- Needed: 40,000 a year, to seal a plastic air tube that is pushed in by hand and pulled out again many times.
- Tube: 3.9 to 4.1 mm outside, sometimes cut or pushed in at a slight slant.
- Seat: a 6.6 mm bore whose floor is the datum. The floor has a 4.5 mm opening, through which the tube goes on.
- Cover: a flat ring with a 4.2 mm hole, its face 2.1 mm above the floor. The tube comes from this side.
- Air at up to 1 MPa comes from the floor's side; it is unoiled, at 5 to 60 °C.
- The push on the tube should stay light.

Sealing on a narrow bead rather than on the full length keeps the push light. The bead is 0.3 mm wide and 3.6 mm across as moulded, so it grips the smallest tube by at least 0.15 mm on each side and the largest by 0.25 mm. From the bead the bore opens to 4.8 mm toward the incoming tube, a funnel that catches a slanting end. On the floor's side it widens to 4.4 mm, so the tube touches only about half of the ring's length.

Outside, 6.9 mm in the 6.6 mm seat gives 0.15 mm of squeeze all round. The ring is 1.6 mm long in a space of 2.1 mm, and the spare length takes the rubber that the tube displaces. Chamfers of 0.3 mm help it into its seat.

It is pressed in nitrile. The mould parts at the bead's edge inside and at the chamfer outside, so no flash line crosses the seat's straight wall.

The part in build123d (millimetres):

```python
"""Tube seal. A ring with a bead that hugs the tube."""

from build123d import *

LEAD_IN = 0.3
TUBE_SEAL_ID, TUBE_SEAL_OD, TUBE_SEAL_LENGTH = 3.6, 6.9, 1.6  # as moulded
TUBE_SEAL_HEEL_D, TUBE_SEAL_MOUTH_D, TUBE_SEAL_BEAD = 4.4, 4.8, (0.6, 0.9)


def half_section(*corners):
    """The half section of a round piece, from (diameter, z) corners."""
    with BuildSketch(Plane.XZ, mode=Mode.PRIVATE) as section:
        with BuildLine():
            Polyline(*[(d / 2, z) for d, z in corners], close=True)
        make_face()
    return section.sketch


def circles(builder, d, *heights):
    """The round edges about z that have this diameter and one of these heights."""
    rounds = builder.edges().filter_by(GeomType.CIRCLE)
    return [e for e in rounds if abs(2 * e.radius - d) < 1e-3 and any((e.arc_center - Vector(0, 0, z)).length < 1e-3 for z in heights)]


with BuildPart() as seal:
    revolve(half_section((TUBE_SEAL_HEEL_D, 0), (TUBE_SEAL_OD, 0), (TUBE_SEAL_OD, TUBE_SEAL_LENGTH), (TUBE_SEAL_MOUTH_D, TUBE_SEAL_LENGTH),
                         (TUBE_SEAL_ID, TUBE_SEAL_BEAD[1]), (TUBE_SEAL_ID, TUBE_SEAL_BEAD[0])), Axis.Z)
    chamfer(circles(seal, TUBE_SEAL_OD, 0, TUBE_SEAL_LENGTH), LEAD_IN)

result = seal.part
```
